The side walls of a cart are ABS sheets that lean inward by 1.6°. They must be held to horizontal steel plates of the frame, with nothing visible outside. Design the block that joins wall and plate.

Measure from the line where the wall's inner face meets the plate's top. An M5 screw comes up through the plate 17 mm from that line and stands 8 mm proud. Some of these places have only 25 mm of height below another cover. The wall comes off for service, so the thread is used repeatedly. One block may have to take a 220 N push on the wall. Ten per cart makes 3,000 a year.

Bonding is the only fixing that leaves the outside clean, so I use ABS on ABS. The section is constant, which suits strip: bevelled once to the wall's 1.6°, sawn into 40 mm lengths and drilled in a jig.

The block is 28 mm wide and 20 high, so it fits under the 25 mm limit. Its leaning face gives 40 × 20 = 800 mm² of bond, and 220 N puts 0.3 MPa on it. The bevel makes the whole face touch, while the base stays flat on the plate.

At 17 mm from the wall a 6 mm hole, 14 deep, takes a brass M5 insert, because a thread in the plastic would wear out. The hole leaves 8 mm of material on the open side and 6 mm above.

The model, in CadQuery:

```python
"""Cleat. Bonded to a side wall (y = 0 at its foot), and screwed to a plate of the frame from below."""

from math import radians, tan
import cadquery as cq

SIDE_LEAN = 1.6
CLEAT, CLEAT_SCREW = (40, 28, 20), 17

length, width, height = CLEAT
cleat = (
    cq.Workplane("YZ")
    .polyline([(0, 0), (width, 0), (width, height), (height * tan(radians(SIDE_LEAN)), height)])
    .close()
    .extrude(length / 2, both=True)
)
screw_hole = cq.Workplane("XY").center(0, CLEAT_SCREW).circle(6 / 2).extrude(14)

result = cleat.cut(screw_hole)
```
